While a table stretches a patient's lower back, two padded posts under the arms hold the trunk back. This job is the padding of one post.

The post's core is an upright steel tube, 30 mm outside and 122 mm long. A flat cap, 44 mm across, closes each end and lies against the padding. The post is clamped on a bracket just above the chest cushion, 117 mm in from the cushion's side edge.

The armpit presses on it sideways with up to 442 N for a whole treatment, through a shirt or on bare skin. It is wiped with disinfectant between patients. We need 240 a year.

Foam tube with a closed skin can be bought by the length and wiped clean, so there is nothing to mould or sew. I cut it to 122 mm, to fill the space between the caps, and glue it to the core through its 30 mm bore.

An outside diameter of 66 mm gives 18 mm of foam all round, and the pad stays slim enough to sit between arm and chest. But if it took the armpit's 442 N alone, the pressure over 66 by 122 mm would be 55 kPa on average. That is too much: it is over three times the blood's peak pressure of about 16 kPa, and held for a whole treatment it can shut the artery and harm the nerves in the armpit. At 10 kPa, about the blood's lowest pressure, this pad may bear only 80 N, and one for 442 N would need 5.5 times the area, which no armpit has room for. So a chest belt has to take the other 362 N of each post's load, 724 N in all. The posts' brackets already have screws for the ends of such a belt, but it is only an accessory. I have asked its designer to make it for 362 N at each side and to supply it with every table. It is tightened before the posts are slid up to the armpits, and how the load then divides is to be measured before anyone is treated. Without the belt, the table may pull the back with no more than 160 N, 80 N for each post.

A sawn end would leave a sharp rim just where the arm passes over it. Both ends are therefore rounded on the lathe with a 10 mm radius. This cuts through the skin, so how the bare ends stand disinfectant is to be tested. The rounding starts 23 mm from the axis, 1 mm outside the cap, so the cap covers all but the outer 1 mm of the flat part of the cut face.

The model, in build123d:

```python
"""Underarm roll."""

from build123d import *

POST_D = 66
POST_H = 128
POST_EDGE = 10
CORE_TUBE_D = 30
ROLL_CAP_T = 3


def outline(*corners):
    """A polygon through (x, y) or (x, y, corner radius)."""
    with BuildSketch() as shape:
        Polygon(*[c[:2] for c in corners], align=None)
        for x, y, r in (c for c in corners if len(c) == 3):
            fillet(shape.vertices().sort_by_distance((x, y, 0))[0], r)
    return shape.sketch if shape.faces()[0].normal_at().Z > 0 else Sketch() + -shape.faces()[0]


def turned(*profile):
    """A round piece about z from its half section (radius, z) or (radius, z, corner radius)."""
    with BuildPart() as piece:
        with BuildSketch(Plane.XZ):
            add(outline(*profile))
        revolve(axis=Axis.Z)
    return piece.part


h = POST_H - 2 * ROLL_CAP_T

result = turned((CORE_TUBE_D / 2, 0), (POST_D / 2, 0, POST_EDGE), (POST_D / 2, h, POST_EDGE), (CORE_TUBE_D / 2, h))
```
